The pump, bus and supply cables of a motor controller plug in through this end cover of its 100 x 50 mm aluminium housing. From the middle of the bottom edge, seen from outside, it meets tapped M3 holes at x 0 and ±44, z 3.4 and 46.6; slots 7.5 x 5 mm at x ±31.9, top and bottom, that stay open; a 15-way D-sub at (-23.3, 18.9), shell root 26.5 x 9.7 mm, posts 33.3 mm apart; a 9-way at (-28.2, 35), root 18.1 x 9.7 mm, posts 25 mm apart; 9.4 mm knobs at x -6.8 and 3.4, z 33.6; and a round inlet at (30.3, 28.2), flange 32 mm, spigot 18.5 mm, with three M3 screws on a 25.6 mm circle, one at the top. The 4-40 posts may sit 0.4 mm high or low, each connector takes 100 N, the inlet's sideways 7 mm out, one inlet screw is the earth stud, and 2,000 are made yearly.

Five units share this face, so the plate needs many openings, and laser cutting makes them without a tool. The sheet is 1.5 mm aluminium 5052-H32, which also carries the earth.

The D-sub windows are 27.2 and 20 mm wide and 11.4 mm high. Upright post slots, 3.8 x 3.2 mm, take up the height error. The knobs get 10.4 mm holes, but they are only 10.2 mm apart, so the holes run into each other. A 6 mm high waist cuts away the sharp points between them.

The inlet's spigot enters a 19 mm hole, and its screws hold in threads tapped in the plate. A sideways 100 N puts at most 24 N on the top screw. Three turns of thread carry that, but the tightening torque must be limited. The end screws are countersunk to 5.9 mm, and 8 mm notches keep the housing's slots open.

The part in CadQuery (millimetres):

```python
"""Rear plate, drawn flat with its outer face up.

x runs to the right as seen from outside, and y is the height z over the housing's bottom edge,
which lies 0.3 mm below the plate's own.
"""

import cadquery as cq

WIDTH = 100
HEIGHT = 50
CORNER = 2
PLATE, PLATE_SHORT = 1.5, 0.3  # the plates end short of the slotted faces, so that these seat flat
WALL = 3
SLOT_PITCH = 63.8
SLOT_DEPTH = 5
NOTCH, EDGE = 8, 0.4
CHANNEL_PITCH = 44
CHANNEL_INSET = 3.4
CHANNEL_MOUTH = 3.8
CASE_SCREWS = [(x, z) for z in (CHANNEL_INSET, HEIGHT - CHANNEL_INSET) for x in (-CHANNEL_PITCH, 0, CHANNEL_PITCH)]
M3 = 3
M3_CLOSE = 3.2
COUNTERSINK = 5.9  # as wide as the plates' edges allow
SPREADER_T = 8
BOARD = 1.6
GRID = 2.54
STANDOFF = 26
POWER_Z = WALL + SPREADER_T
POWER_TOP = POWER_Z + BOARD
CONTROL_Z = POWER_TOP + STANDOFF
POST_PITCH = {9: 25, 15: 33.3}
WINDOW_W = {9: 20, 15: 27.2}
WINDOW_H = 11.4
DSUB_AXIS = {9: 3.6, 15: 6.3}
POST_SLOT = 3.8  # upright slots under the posts take up the height of the board stack
X3 = (-23.3, POWER_TOP + DSUB_AXIS[15])
X105 = (-28.2, CONTROL_Z - DSUB_AXIS[9])
X4 = (30.3, 28.2)
SWITCH_AXIS = 5
SWITCH_MIDDLE, SWITCH_PITCH = -1.7, 4 * GRID
SWITCHES = [(SWITCH_MIDDLE + side * SWITCH_PITCH / 2, CONTROL_Z - SWITCH_AXIS) for side in (-1, 1)]
KNOB_HOLE = 10.4
KNOB_WAIST = 6
INLET_PCD = 25.6
INLET_HOLE = 19


def posts(count, at=(0, 0)):
    return [(at[0] + side * POST_PITCH[count] / 2, at[1]) for side in (-1, 1)]


def plate_blank(sockets):
    """An end plate with the windows and post holes of its D-sub sockets."""
    blank = (
        cq.Workplane("XY")
        .center(0, HEIGHT / 2)
        .rect(WIDTH, HEIGHT - 2 * PLATE_SHORT)
        .extrude(PLATE)
        .edges("|Z")
        .fillet(CORNER)
    )
    notches = (
        cq.Workplane("XY")
        .center(0, HEIGHT / 2)
        .rarray(SLOT_PITCH, HEIGHT, 2, 2)
        .rect(NOTCH, 2 * SLOT_DEPTH)
        .extrude(PLATE)
        .edges("|Z")
        .fillet(EDGE)
    )
    blank = blank.cut(notches)
    for count, at in sockets:
        window = (
            cq.Workplane("XY")
            .center(*at)
            .rect(WINDOW_W[count], WINDOW_H)
            .extrude(PLATE)
            .edges("|Z")
            .fillet(EDGE)
        )
        slots = cq.Workplane("XY").pushPoints(posts(count, at)).slot2D(POST_SLOT, M3_CLOSE, 90).extrude(PLATE)
        blank = blank.cut(window).cut(slots)
    return blank


result = (
    plate_blank([(15, X3), (9, X105)])
    .faces(">Z")
    .workplane(origin=(0, 0, PLATE))
    .pushPoints(SWITCHES)
    .hole(KNOB_HOLE)
    .pushPoints([(SWITCH_MIDDLE, CONTROL_Z - SWITCH_AXIS)])
    .rect(SWITCH_PITCH, KNOB_WAIST)
    .cutThruAll()
    .pushPoints(CASE_SCREWS)
    .cskHole(CHANNEL_MOUTH, COUNTERSINK, 90)
    .center(*X4)
    .hole(INLET_HOLE)
    .polarArray(INLET_PCD / 2, 90, 360, 3)
    .hole(M3)
)
```
